We need the pin on which a spring balancer pulls a robot's arm. Zero is the machined face on the arm, outwards positive. The arm has a 40 mm bore, 54 deep, with an M12 thread on its axis in the floor. A loose spacer of 40.2 mm bore fills 0 to 26. The ball of the balancer's rod end, 40 mm bore and about 46 mm across its end faces, sits from 26 to 54 and must be held tight against the spacer.

The rod pulls square to the pin with up to 40 kN, always loaded, while the arm swings. The pin has to come out again when the rod end is changed; a distance sleeve under the rod end holds the springs while the pin is out, and a press must hold them before the rod end is unscrewed. They never pull with less than 23 kN. Dust and oil mist; 800 pins a year.

The pull acts at the middle of the ball, 40 mm from the arm's face, so the pin is a short cantilever: 40 kN × 40 mm = 1.6 kN m. A 39.98 mm shank with a 13.5 mm hole has a section modulus of 6,190 mm³, which gives 258 MPa. That calls for a strong steel, 42CrMo4, not mild steel.

One M12 screw through the hole holds everything. The pin's head, 46 mm across and 7 thick, presses the ball onto the spacer and the spacer onto the arm. For that the pin must not bottom, so its shank is 107 mm long and stops 1 mm above the bore's floor. It still sits 53 mm deep in the arm.

The shank is 0.02 mm smaller than the bores, so it goes in without a press. It is turned from bar, drilled through, tapped in its head, ground for that fit, and blackened.

Before the screw and the pin come out, the distance sleeve must hold the springs, or the rod flies back. The sleeve bears on the rod end, so it holds them only while that stays on the rod: before the rod end is unscrewed, the balancer must be in a press that holds its spring plate. If the pin then sticks in the arm, its plain hole and a head that lies flat on the ball would give a puller no hold. So the head's outer face has two M6 threads, 12 mm deep, opposite each other on a 29 mm circle, which clears the screw's 18 mm head by 2.5 mm. They run on into the shank, but end within the ball's outer half, where the pin hardly bends.

CAD program (CadQuery, mm):

```python
"""Crank pin. Z points outwards from the arm; Z = 0 is the underside of the head, 54 mm out from the arm's face."""

import math
import cadquery as cq

PITCH = {3: 0.5, 4: 0.7, 5: 0.8, 6: 1, 8: 1.25, 10: 1.5, 12: 1.75, 16: 2, 20: 2.5, 24: 3}
CLEARANCE = {3: 3.4, 4: 4.5, 5: 5.5, 6: 6.6, 8: 9, 10: 11, 12: 13.5, 16: 17.5}
TIGHT = 0.02
BALANCER_Y = -190
CRANK_PIN_D, CRANK_DEEP, BALL_HALF = 40, 54, 14
HUB_2_OUT = -150


def tapped(size, mouth, depth):
    """A blind thread, down from mouth; the drill goes two pitches further."""
    r = (size - PITCH[size]) / 2
    floor = mouth - depth - 2 * PITCH[size]
    tip = r / math.tan(math.radians(59))
    return (
        cq.Workplane("XZ")
        .polyline([(0, mouth), (size / 2, mouth), (size / 2, mouth - depth), (r, mouth - depth), (r, floor), (0, floor - tip)])
        .close()
        .revolve(360, (0, 0), (0, 1))
    )


lead = 0.5
end = BALANCER_Y - BALL_HALF - (HUB_2_OUT + CRANK_DEEP) + 1

pin = (
    cq.Workplane("XY", origin=(0, 0, end))
    .circle((CRANK_PIN_D - TIGHT) / 2)
    .extrude(-end)
    .faces("<Z")
    .edges()
    .chamfer(lead)
)
head = cq.Workplane("XY").circle(46 / 2).extrude(7).edges("%CIRCLE").chamfer(lead)
screw_hole = cq.Workplane("XY", origin=(0, 0, end - 1)).circle(CLEARANCE[12] / 2).extrude(7 - end + 2)

result = pin.union(head).cut(screw_hole)

# for a puller, clear of the screw's head
for x in (14.5, -14.5):
    result = result.cut(tapped(6, 7, 12).translate((x, 0, 0)))
```
